If the drives lose torque, a 240 kg gantry can run into its end buffers at 1 m/s. Design the block on the gantry that meets one buffer.

It sits under a gantry foot, a steel plate, at the end of the foot and flush with it. Take the foot's underside as zero. The buffer is a polyurethane cylinder, 50 mm across, with its axis 28 mm below and along the travel. It takes 90 J, half the energy of gantry and motor rotors, and gives by up to 36 mm; design for a peak of 10 kN.

On its way the block passes a toothed rack, whose tips are 23.5 mm inboard of the buffer's axis, and the top of the bed, 70 mm below zero. Outboard there is 60 mm of room.

The spot is under a bellows, dry but oily. Four per machine, 1200 a year.

This block works as a short cantilever: 10 kN at 28 mm below the foot gives 280 N m at its root. A bar 40 mm wide and 25 mm deep along the travel has a section modulus of 40 x 25² / 6 = 4170 mm³. That makes 67 MPa, well under the 225 of S235 at this thickness.

So it is a sawn piece of 40 x 25 flat bar, 56 mm long, with two bevels at its top, welded under the foot and painted with it. It has no holes, and its face needs no machining, since the rubber takes up any error there.

The bevels are there for the weld. The struck face is flush with the foot's end, so no fillet can be laid there, and that is the side which the blow pulls open. A square bar with no weld on its 25 mm sides would hang on a fillet along the opposite face alone: a 5 mm throat has a section modulus of 40 x 5² / 6 = 167 mm³, which makes some 1700 MPa. Fillets along those sides would help, but they would end at the struck face, just where the pull is greatest. So the top edges of both faces have a 6 mm bevel at 45°, welded full, and ground flush on the struck face. With two bevels the same piece fits both ends of a foot, either way round. These two welds, 40 mm long and 19 mm apart, take the 280 N m as 14.7 kN each. On a 5 mm throat that is 74 MPa, with 25 MPa of shear from the push, against some 200 that a weld in S235 bears.

The length puts the buffer's axis at mid-height, and leaves 14 mm above the bed.

The width is set by the rack. Twenty millimetres to the inboard side leaves 3.5 mm to the tooth tips; a block as wide as the buffer would hit them. The 40 mm face still covers most of the rubber.

The part in CadQuery (millimetres):

```python
"""Striker."""

import cadquery as cq

GUIDE_30_BLOCK_TOP = 45
RAIL_Z = 695
STRIKER_W = 40
STOP_T = 25
FOOT_BOTTOM = RAIL_Z + GUIDE_30_BLOCK_TOP
STRIKER_BOTTOM = 684
STRIKER_BEVEL = 6  # for the welds under the foot; on both faces, so that the piece fits either end


def make_striker():
    """Meets the buffer. z is measured from the floor: the foot's underside is at 740, the buffer's axis at 712."""
    return (
        cq.Workplane("XY", origin=(0, 0, STRIKER_BOTTOM))
        .rect(STRIKER_W, STOP_T)
        .extrude(FOOT_BOTTOM - STRIKER_BOTTOM)
        .edges("|X and >Z")
        .chamfer(STRIKER_BEVEL)
    )


result = make_striker()
```
